A scraper head turns by ±3° on an upright pin so that its blades settle on the wall. This part is the bearing housing on the moving side.

- Two lugs hold it, each 15.9 mm thick with a hole of 60.4 mm, centred 40 mm above and below its middle. On the side away from the blades each hole is open, with a gap 51 mm wide. They are weldable steel, and it never has to come out of them.
- It turns between two fixed lugs that stand 121 mm apart.
- Inside go two bronze bushes, 36 mm outside and 40 mm long, for a 30 mm pin.
- A jam at one end of the head loads the pin sideways with about 100 kN, and the pin then presses this part away from the blades.
- Grease has to reach both bushes from an M6 nipple.
- Sea water and grit. Six a year.

I turn a plain sleeve from S355, which welds readily to the lugs: 60 mm outside and 120 mm long. That leaves 0.5 mm of play at each fixed lug and slips into the 60.4 mm holes.

With a bush pressed in flush at each end, the bush centres lie 40 mm from the middle, exactly in the planes of the lugs. Each half of the 100 kN therefore passes straight from bush to lug, and the sleeve between them hardly bends. The holes are open on the side it pushes toward, so the welds carry it and not the holes' rims. A 5 mm fillet (3.5 mm throat) along 30 mm of each flank, on both faces of a lug, takes 50 kN / (4 × 30 × 3.5 mm²) = 119 MPa, about half of what such a weld bears in S355.

The bore is 36 mm right through, which leaves a 12 mm wall. It is finished after welding, because weld heat would pull a finished bore out of line. The 40 mm between the bushes stays free as a grease chamber, and the M6 hole enters there at mid-length, so one nipple feeds both. The outer edges are chamfered by 1 mm.

The part in CadQuery (millimetres):

```python
"""Skew boss."""

import cadquery as cq

BUSH_D = 36
SKEW_BOSS_L = 120
BOSS_D = 60

r, bore, half = BOSS_D / 2, BUSH_D / 2, SKEW_BOSS_L / 2

body = (
    cq.Workplane("XZ")
    .polyline([(bore, -half), (r - 1, -half), (r, 1 - half), (r, half - 1), (r - 1, half), (bore, half)])
    .close()
    .revolve(360, (0, 0), (0, 1))
)
nipple = cq.Workplane("XZ").circle(6 / 2).extrude(-BOSS_D)  # grease nipple

result = body.cut(nipple)
```
